The thruster motor comes as bare stator and rotor and needs a housing that centres them. The air gap is only 0.6 mm. It sits dry inside the stern of an underwater vehicle; we build ten a year.

Zero is the stern bulkhead's front face, plus is forward. The bulkhead has a 100 mm bore down to -18 and a 70 mm one beyond, with four M4 threads on radius 56 in its face.

The aft bearing, 32 mm outside and 9 wide, lies from -21 to -12 and is held endways here. A 22 mm coupling hub comes up to -22 from behind. The stator's stack is 85 mm across, from -5 to 18; its windings are 80.6 across and stand out 5.5 mm at each end. An end shield with the second bearing closes the front at 30. It has an 85 mm pilot, 2 mm deep, and four M3 screws on radius 46.3.

Peak torque is 4.6 N m. The stator's heat must reach the bulkhead, which the sea cools.

With 0.6 mm between rotor and stator, the bearing seat and the stator's bore must share one axis. I turn the housing from 6061-T6 bar and cut both in one set-up. The end shield's pilot enters the same bore, so the second bearing follows it.

The bore is 85.05 mm, for a bonded stator, and steps in by 1.2 mm at -5 to stop the stack. That shoulder still clears the windings. The 5 mm end wall lies 1.5 mm behind them. The bearing is pressed into a short nose that reaches into the bulkhead's smaller bore, against a lip with a 27 mm opening, which the coupling's hub enters.

Outside, a 99.96 mm pilot fits the bulkhead, and a 5 mm flange, 122 mm across, takes the four M4 screws. Peak torque loads each with 4.6 / 0.056 / 4 = 21 N. The 7.5 mm wall has room for the M3 threads in its front face and leads heat to the flange. Anodising is enough in the dry.

The model, in build123d:

```python
"""Motor housing.

The model's x runs forward from the housing's aft end, which lies at -24 from the bulkhead's front face.
The stations below count from the vehicle's stern, and put that face at 168.
"""

from collections import namedtuple
from build123d import *

EDGE = 0.4  # broken edges and small lead-ins
TAIL_END = 150
MOTOR_BEARING, MOTOR_BEARINGS = (15, 32, 9), (147, 192)
SEAT_GRIP = 0.01  # M7 bearing seats in aluminium
STERN_FRONT = 168
MOTOR_X = 144
MOTOR_FRONT = 198
MOTOR_R = 50
STATOR_X = 163
MOTOR_FLANGE, MOTOR_FLANGE_R, MOTOR_SCREW_R = 5, 61, 56
SHIELD_SCREW_R = 46.3
FRAMELESS_MOTOR_OD = 85  # stator's outer diameter
PITCHES = {3: 0.5, 4: 0.7, 5: 0.8, 6: 1, 8: 1.25}


def forward(x, y=0, z=0):
    """A place whose z points to the bow and whose y points up."""
    return Pos(x, y, z) * Location(Plane.YZ)


def circle(place, r, count, start=0):
    return [place * Rot(0, 0, start + 360 * k / count) * Pos(r, 0, 0) for k in range(count)]


def lifted(places, height):
    return [place * Pos(0, 0, height) for place in places]


def from_station(x, places):
    """Places on the vehicle, seen from a piece whose origin is at station x."""
    return [Pos(-x, 0, 0) * place for place in places]


MOTOR_SCREWS = circle(forward(STERN_FRONT), MOTOR_SCREW_R, 4)
SHIELD_SCREWS = circle(forward(MOTOR_FRONT), SHIELD_SCREW_R, 4)
Drilling = namedtuple("Drilling", "place d depth thread thread_depth sink reamed", defaults=(0, 0, 0, False))


def plain(places, d, depth, sink=0, reamed=False):
    return [Drilling(place, d, depth, sink=sink, reamed=reamed) for place in places]


def tapped(places, thread, depth, pitch=None):
    pitch = pitch or PITCHES[thread]
    return [Drilling(place, round(thread - pitch, 1), depth + 1.6 * pitch, thread, depth) for place in places]


MOTOR_HOLES = [*plain(from_station(MOTOR_X, lifted(MOTOR_SCREWS, MOTOR_FLANGE)), 4.5, MOTOR_FLANGE + 1),
               *tapped(from_station(MOTOR_X, SHIELD_SCREWS), 3, 8)]


def drill(holes):
    """Cuts drilled, tapped and countersunk holes into the piece that is being built."""
    tools = []
    for hole in holes:
        r, mouth = hole.d / 2, max(hole.d, hole.thread) / 2
        points = [(EDGE, 0), (EDGE, hole.sink / 2 + EDGE), (mouth - hole.sink / 2, mouth)] if hole.sink else [(0, 0), (0, mouth)]
        if hole.thread:
            points += [(-hole.thread_depth, mouth), (-hole.thread_depth, r)]
        with BuildPart() as tool:
            revolve(upright(*points, (-hole.depth, r), (-hole.depth - 0.6 * r, 0)))
        tools.append(hole.place * tool.part)
    add(tools, mode=Mode.SUBTRACT)


def half_section(*points, origin=0):
    """A sketch through (station, radius) points; a third number is the radius of the arc that ends there."""
    with BuildSketch() as sketch:
        with BuildLine():
            for a, b in zip(points, points[1:] + points[:1]):
                start, end = (a[0] - origin, a[1]), (b[0] - origin, b[1])
                if len(b) == 3:
                    RadiusArc(start, end, b[2])
                else:
                    Line(start, end)
        make_face()
    return sketch.sketch


def upright(*points):
    """The same for a piece that is turned about z: (height, radius) points."""
    return Plane.ZX * half_section(*points)


seat, pilot, stator, floor = (MOTOR_BEARING[1] - SEAT_GRIP) / 2, MOTOR_R - 0.02, FRAMELESS_MOTOR_OD / 2 + 0.025, MOTOR_BEARINGS[0] + MOTOR_BEARING[2]
wall, flange = TAIL_END + 1, STERN_FRONT + MOTOR_FLANGE
with BuildPart() as housing:
    revolve(half_section((MOTOR_X, seat - 2.5), (MOTOR_X, seat + 5), (wall, seat + 5), (wall, pilot - EDGE), (wall + EDGE, pilot), (STERN_FRONT, pilot),
                         (STERN_FRONT, MOTOR_FLANGE_R), (flange, MOTOR_FLANGE_R), (flange, MOTOR_R), (MOTOR_FRONT, MOTOR_R),
                         (MOTOR_FRONT, stator + EDGE), (MOTOR_FRONT - EDGE, stator), (STATOR_X, stator), (STATOR_X, stator - 1.2), (floor, stator - 1.2),
                         (floor, seat + EDGE), (floor - EDGE, seat), (MOTOR_BEARINGS[0], seat), (MOTOR_BEARINGS[0], seat - 2.5), origin=MOTOR_X), Axis.X)
    drill(MOTOR_HOLES)

result = housing.part
```
